Design the toothed pulley, with its shaft, that drives or returns the belt of a linear axis. The belt is S5M, 5 mm pitch and 30 mm wide, and must move 125 mm a turn. From the belt's middle, two 35 x 62 x 9 mm bearings begin at 19.3 mm on each side, and a 2 mm guide washer lies inside each. A motor coupling with an expanding mandrel for a 23 H7 bore may enter from either side; the shaft must end 30.3 mm from the belt's middle on one side and 80.3 mm on the other. The bearing on the long side has to pass over that extension. The two belt runs together pull with up to 2,800 N, and the torque is 17.3 N m at up to 1,920 rpm, in indoor air from -10 to 60 °C. Two go into each axis, 3,000 a year.

At 5 mm pitch, 125 mm a turn means 25 teeth. I turn the pulley and shaft as one piece from 303 stainless tube, which needs no plating on the teeth, and hob the grooves.

The toothed part is 34.6 mm wide and fills the space between the washers. Its groove floors lie at 17.64 mm radius, just above the 17.51 mm journals, so the hob runs out without touching them. A 1 mm relief beside the teeth lets the grinding wheel finish each journal.

The 23 mm bore runs through all 110.6 mm, so the mandrel grips from either side. The long extension is 34 mm in diameter: the 35 mm bearing slides over it freely, and a 2 mm cone leads it onto its press fit. The extension's wall is 5.5 mm, and 17.3 N m causes about 3 MPa of shear in it.

The part in build123d (millimetres):

```python
"""Pulley."""

import math
from build123d import *

BELT_Y = -25
LEAD_IN = 0.5
BELT_PITCH, TEETH = 5, 25
FEED = BELT_PITCH * TEETH
PITCH_R = FEED / (2 * math.pi)
CORD_OFFSET = 0.48                      # cord line above the belt's land
GROOVE_FLANK_R, GROOVE_H, GROOVE_TIP_R, GROOVE_ROOT_R = 3.31, 1.77, 0.55, 0.25      # the tooth's tip seats on the groove's floor
GROOVE_W = 3.34                         # on the cord line, which gives the standard's 3.25 at the rim
PULLEY_R = PITCH_R - CORD_OFFSET
BEARING_BORE = 35
BEARING_W = 9
WASHER_T = 2
TEETH_W = 34.6
JOURNAL_D = BEARING_BORE + 0.015        # m5, ground
NECK_D, NECK_W, NECK_RAMP = 34.8, 1, 0.4                        # grinding relief at each shoulder
SHAFT_BORE = 23                         # H7, ground, for the coupling's expanding mandrel
BEARING_GAP = TEETH_W + 2 * WASHER_T
SHAFT_PROUD = 2                         # beyond each bearing
JOURNAL_SPAN = BEARING_GAP + 2 * (BEARING_W + SHAFT_PROUD)
STUB_L = -2 * BELT_Y                    # the shaft runs on to the far side, so that one coupling fits both motor faces
STUB_D, STUB_RAMP = 34, 2               # the far bearing passes over it, and is led onto its journal
BELOW = (Align.CENTER, Align.CENTER, Align.MAX)


def tooth_form(width, flank_r, depth, corner_r):
    """An S5M tooth or groove. It points along x from the cord line, where it has that width; depth counts from the belt's land."""
    with BuildSketch(mode=Mode.PRIVATE) as form:
        Rectangle(CORD_OFFSET + depth, 2 * width, align=(Align.MIN, Align.CENTER))
        for s in (-1, 1):
            with Locations((0, s * (flank_r - width / 2))):
                Circle(flank_r, mode=Mode.INTERSECT)
        fillet(form.vertices().group_by(Axis.X)[-1], corner_r)
    return form.sketch


def pulley_section():
    """The pulley's toothed outline."""
    groove = Pos(PITCH_R, 0) * Rot(Z=180) * tooth_form(GROOVE_W, GROOVE_FLANK_R, GROOVE_H, GROOVE_ROOT_R)
    with BuildSketch(mode=Mode.PRIVATE) as section:
        Circle(PULLEY_R)
        with PolarLocations(0, TEETH):
            add(groove, mode=Mode.SUBTRACT)
        tips = [v for v in section.vertices() if math.hypot(v.X, v.Y) > PULLEY_R - 0.01]
        fillet(tips, GROOVE_TIP_R)
    return section.sketch


with BuildPart() as pulley:
    Cylinder(JOURNAL_D / 2, JOURNAL_SPAN)
    with Locations((0, 0, -JOURNAL_SPAN / 2)):
        Cone(STUB_D / 2, JOURNAL_D / 2, STUB_RAMP, align=BELOW)
        Cylinder(STUB_D / 2, STUB_L, align=BELOW)
    Hole(SHAFT_BORE / 2)
    ends = pulley.edges().filter_by(GeomType.CIRCLE).group_by(Axis.Z)
    chamfer(ends[0] + ends[-1], LEAD_IN)
    with BuildSketch(Plane.XZ):
        Polygon((NECK_D / 2, 0), (JOURNAL_D / 2, 0), (JOURNAL_D / 2, TEETH_W / 2 + NECK_W), (NECK_D / 2, TEETH_W / 2 + NECK_W - NECK_RAMP), align=None)
        mirror(about=Plane.XZ)
    revolve(axis=Axis.Z, mode=Mode.SUBTRACT)
    with BuildSketch():
        add(pulley_section())
        Circle(SHAFT_BORE / 2, mode=Mode.SUBTRACT)
    extrude(amount=TEETH_W / 2, both=True)

result = pulley.part
```
